Between a motor's stator housing and its brake housing we need a wall that carries the rear bearing and the brake. It must stay in place when the brake housing is removed.

Zero is the stator housing's end face, positive to the rear; the brake housing's face is at 7. Both housings have 118 mm bores, 115 × 1.5 O-rings and a 130 mm outline with notched corners. M5 threads in the stator housing lie on a 136 circle at 31° and every 90°. The brake housing's long M5 screws come from behind at 59° and every 90°, and must find their thread here. Their tips stand out 1.5 mm in front, in 4 mm deep clearance holes in the stator housing.

The bearing is 20 × 47 × 14, from −14 to 0, with a wave spring in the 2 mm behind it. A 19.5 mm shaft passes through. The brake has a 32 mm bore and 96 mm diameter, seats at 7, and has three M5 on an 84 circle at 30°, 150° and 270°.

Loads are 313 N radial, 120 N axial and 9 N m. Winding leads lie ahead of −6.5, outside radius 38. Yearly need: 3,000.

Two separate sets of screws let the brake housing come off alone. Four M5 clearance holes take screws into the stator housing. Their heads sit in 3.2 mm recesses, so the brake housing closes over them. The other four holes are tapped through the 7 mm rim for the long screws.

A356 from a gravity die suits the ribbed shape at this volume. The web is 4.5 mm thick. Six ribs on the stator side support a 56 mm hub, which has about 4.5 mm of wall round the bearing.

The bearing seat is turned to 47.02 so that the outer ring can slide under the spring. Its floor lies at 2 mm, which leaves the spring's room. A 31.96 mm pilot centres the brake. Three bosses lengthen the brake threads to 13 mm and end at −6, short of the leads. Both 117.96 mm spigots are turned, with O-ring grooves.

CAD program (CadQuery, mm):

```python
"""Middle shield."""

from math import cos, radians, sin, tan
import cadquery as cq


def polar(r, angle):
    return r * cos(radians(angle)), r * sin(radians(angle))


def circle_of(d, count, first):
    """Points evenly spaced on a pitch circle."""
    return [polar(d / 2, first + 360 * k / count) for k in range(count)]


def lean(depth, angle):
    """How far a drafted wall leans over its depth."""
    return depth * tan(radians(angle))


FRAME = 130  # width and height of the housings' outline
FLANGE_T = 14
HOUSING_L = 101
MIDDLE_T = 7
AT_MIDDLE = FLANGE_T + HOUSING_L
LOBE, TUBE_R, LOBE_CORNER = 41.5, 64.5, 1.5
TIE_PCD, TIE_ANGLE = 136, 31
TAPPED_PORTS = circle_of(TIE_PCD, 4, TIE_ANGLE)
CLEAR_PORTS = circle_of(TIE_PCD, 4, 90 - TIE_ANGLE)
CLEAR = {3: 3.4, 4: 4.5, 5: 5.5}
TIE_SINK_D = 10
MIDDLE_SINK = 3.2
STOCK = 1
DRAFT = 2
CORE_DRAFT = 4
WEB = 4.5
SHIELD_REACH = 78
BRAKE_BOSS = 6
SPIGOT_D = 117.96
SPIGOT_L = 5
SPIGOT_BORE = 109
ORING_GROOVE_D = 115.6
ORING_GROOVE_W = 2
ORING_AT = 2.3
REAR_BEARING = (20, 47, 14)
AT_REAR_BEARING = 101
REAR_SEAT_PLAY = 0.02
WAVE_GAP = 2
BRAKE_D = 96
POT_BORE = 32
BRAKE_PCD = 84
BRAKE_SCREWS = circle_of(BRAKE_PCD, 3, 30)
_seat, _mouth = (REAR_BEARING[1] + REAR_SEAT_PLAY) / 2, AT_REAR_BEARING - AT_MIDDLE
MIDDLE_BORE = [(_seat + 0.6, _mouth), (_seat, _mouth + 1), (_seat, WAVE_GAP), (12, WAVE_GAP), (12, MIDDLE_T + 3.5)]
MIDDLE_PILOT = [(POT_BORE / 2 - 0.52, MIDDLE_T + 2), (POT_BORE / 2 - 0.02, MIDDLE_T + 1.5), (POT_BORE / 2 - 0.02, MIDDLE_T), (BRAKE_D / 2 + 1, MIDDLE_T)]


def turn(points):
    """Revolves a closed (radius, z) section about the axis."""
    return cq.Workplane("XZ").polyline(points).close().revolve(360, (0, 0, 0), (0, 1, 0))


def bore(contour):
    """All that stands between a turned contour and the axis."""
    return turn([(0, contour[0][1]), *contour, (0, contour[-1][1])])


def face_off(contour, air):
    """All that stands between a turned contour and the plane z = air."""
    return turn([(contour[0][0], air), *contour, (contour[-1][0], air)])


def ring(r0, r1, z0, z1):
    return turn([(r0, z0), (r1, z0), (r1, z1), (r0, z1)])


def cone(d0, d1, z0, z1):
    return bore([(d0 / 2, z0), (d1 / 2, z1)])


def lobed_outline():
    tips = ">X or <X or >Y or <Y"
    return (
        cq.Sketch()
        .rect(FRAME, 2 * LOBE)
        .rect(2 * LOBE, FRAME)
        .circle(TUBE_R)
        .clean()
        .vertices(f"not ({tips})")
        .fillet(1)
        .reset()
        .vertices(tips)
        .fillet(LOBE_CORNER)
        .reset()
    )


def spigot_contour(z, way):
    """End, lead-in, seat and shoulder of a spigot that stands on the face z."""
    r, end = SPIGOT_D / 2, z + way * SPIGOT_L
    return [(SPIGOT_BORE / 2 - 1, end), (r - 0.5, end), (r, end - way * 0.8), (r, z), (SHIELD_REACH, z)]


def oring_groove(z, way):
    return (ORING_GROOVE_D / 2, *sorted(z + way * (ORING_AT + s * ORING_GROOVE_W / 2) for s in (-1, 1)))


def cast_spigot(body, z, way, floor):
    """A spigot as cast, with stock, cored down to the web."""
    end, d = z + way * (SPIGOT_L + STOCK), SPIGOT_D + 2 * STOCK
    core = bore([(SPIGOT_BORE / 2, end), (SPIGOT_BORE / 2 - lean(abs(end - floor), CORE_DRAFT - 1), floor)])
    return body.union(cone(d + 0.4, d, z, end)).cut(core)


def turn_spigot(body, z, way):
    r, z0, z1 = oring_groove(z, way)
    return (
        body
        .cut(face_off(spigot_contour(z, way), z + way * (SPIGOT_L + 2)))
        .cut(ring(r, SPIGOT_D / 2 + 2, z0, z1))
    )


def middle_casting():
    back, web, mouth = MIDDLE_T + STOCK, MIDDLE_T - WEB, AT_REAR_BEARING - AT_MIDDLE
    body = (
        cq.Workplane("XY", origin=(0, 0, -STOCK))
        .placeSketch(lobed_outline())
        .extrude(back + STOCK, taper=DRAFT)
    )
    body = cast_spigot(body, 0, -1, web)
    body = cast_spigot(body, MIDDLE_T, 1, MIDDLE_T - 0.5)
    body = (
        body
        .union(cone(BRAKE_D + 1, BRAKE_D + 0.8, MIDDLE_T - 0.5, back))
        .union(cone(POT_BORE + 2.4, POT_BORE + 2, back, back + 2))
        .union(cone(56, 57.5, mouth, web))
        .edges()
        .filter(lambda e: e.geomType() == "CIRCLE" and abs(e.Center().z - web) < 0.01)
        .fillet(1.5)
    )
    ribs = (
        cq.Workplane(cq.Plane(origin=(0, 0, web), xDir=(1, 0, 0), normal=(0, 0, -1)))
        .polarArray(41.5, 30, 360, 6)
        .rect(28, 4)
        .extrude(6, taper=CORE_DRAFT)
    )
    boss = cq.Solid.makeCone(10.5 / 2, 11.5 / 2, web + BRAKE_BOSS)
    bosses = (
        cq.Workplane("XY", origin=(0, 0, -BRAKE_BOSS))
        .pushPoints(BRAKE_SCREWS)
        .eachpoint(lambda loc: boss.moved(loc), True)
    )
    return (
        body
        .union(ribs)
        .union(bosses)
        .cut(bore([(22.5, mouth), (21.7, WAVE_GAP - STOCK), (10.4, WAVE_GAP - STOCK), (11, back + 2)]))
    )


part = middle_casting()
part = turn_spigot(part, 0, -1)
part = turn_spigot(part, MIDDLE_T, 1)
part = (
    part
    .cut(bore(MIDDLE_BORE))
    .cut(face_off([(0, MIDDLE_PILOT[0][1]), *MIDDLE_PILOT], MIDDLE_T + 4))
    .copyWorkplane(cq.Workplane("XY", origin=(0, 0, MIDDLE_T)))
    .pushPoints(TAPPED_PORTS)
    .cboreHole(CLEAR[5], TIE_SINK_D, MIDDLE_SINK)
    .pushPoints(CLEAR_PORTS + BRAKE_SCREWS)
    .hole(5)
)

result = part
```
